This roller drives a flat conveyor belt, 60 mm wide, and also turns an encoder. All positions are along its axis from the belt's middle, plus towards the encoder.

- Belt: its underside runs 21.5 mm from the axis. It is steered at the other roller.
- Bearings: two 6000 (10 x 26 x 8), from 33 to 41 on each side. The blocks that hold them have their inner faces at ±33.
- Drive coupling: bore 10.03, from -83 to -57, with an M4 set screw at -62 whose tip stops 4 mm from the axis. The motor's shaft fills it as far as -71.
- Encoder coupling: bore 10.03, from 76 to 90, set screw at 81 bearing 5 mm from the axis.

The motor gives 2.5 N m, 3.3 at most, at 57 rpm. Clean indoor air. Yearly need: 60.

Drum and both shaft ends are turned as one piece from 6061, so no joint has to carry the torque or be trued up.

The belt's height sets the drum at 43 mm. It is 62 long, 1 mm more than the belt on each side, and stays 2 mm clear of the bearing blocks. It is plain, since the belt is steered elsewhere. Short 13 mm shoulders reach out to ±33 and touch only the bearings' inner rings.

The journals are 10.01 mm, a light press in the 10 mm bearings and still 0.02 under the couplings' bores. One end stops at -69, 2 mm short of the motor's shaft, and sits 12 mm deep in its coupling. The other runs to 88, also 12 mm deep.

A flat from -69 to -55, 4 mm from the axis, takes the drive screw. The encoder end carries hardly any torque and stays round.

At 3.3 N m the 10 mm end sees 16 x 3,300 / (π x 10³) = 17 MPa of shear, somewhat more at the flat, which is low for this alloy.

CAD program (CadQuery, mm):

```python
"""Head roller."""

import cadquery as cq

CONVEYOR_HALF = 43
ROLLER_D = 43
ROLLER_FACE = 62
FLAT, ROLLER_FLAT = 4, (-69, -55)  # height over the axis of the flats under the drive coupling's screws, and where the roller's lies


def lathed(profile):
    """The solid of revolution about Z through (diameter, z) from one end to the other."""
    points = [(0, profile[0][1]), *((d / 2, z) for d, z in profile), (0, profile[-1][1])]
    return cq.Workplane("XZ").polyline(points).close().revolve(360, (0, 0, 0), (0, 1, 0))


def mirrored(half):
    """A whole profile from its upper half."""
    return [*half, *((d, -z) for d, z in half[::-1])]


DRUM = mirrored([(ROLLER_D - 1, ROLLER_FACE / 2), (ROLLER_D, ROLLER_FACE / 2 - 0.5)])
HEAD_ROLLER = [(9, 88), (10.01, 87.5), (10.01, CONVEYOR_HALF - 10), (13, CONVEYOR_HALF - 10), (13, ROLLER_FACE / 2), *DRUM,
               (13, -ROLLER_FACE / 2), (13, 10 - CONVEYOR_HALF), (10.01, 10 - CONVEYOR_HALF), (10.01, -68.5), (9, -69)]

flat = cq.Workplane("XY", origin=(0, -6, ROLLER_FLAT[0])).box(
    12, 6 - FLAT, ROLLER_FLAT[1] - ROLLER_FLAT[0], centered=(True, False, False)
)
roller = lathed(HEAD_ROLLER).cut(flat)

result = roller
```
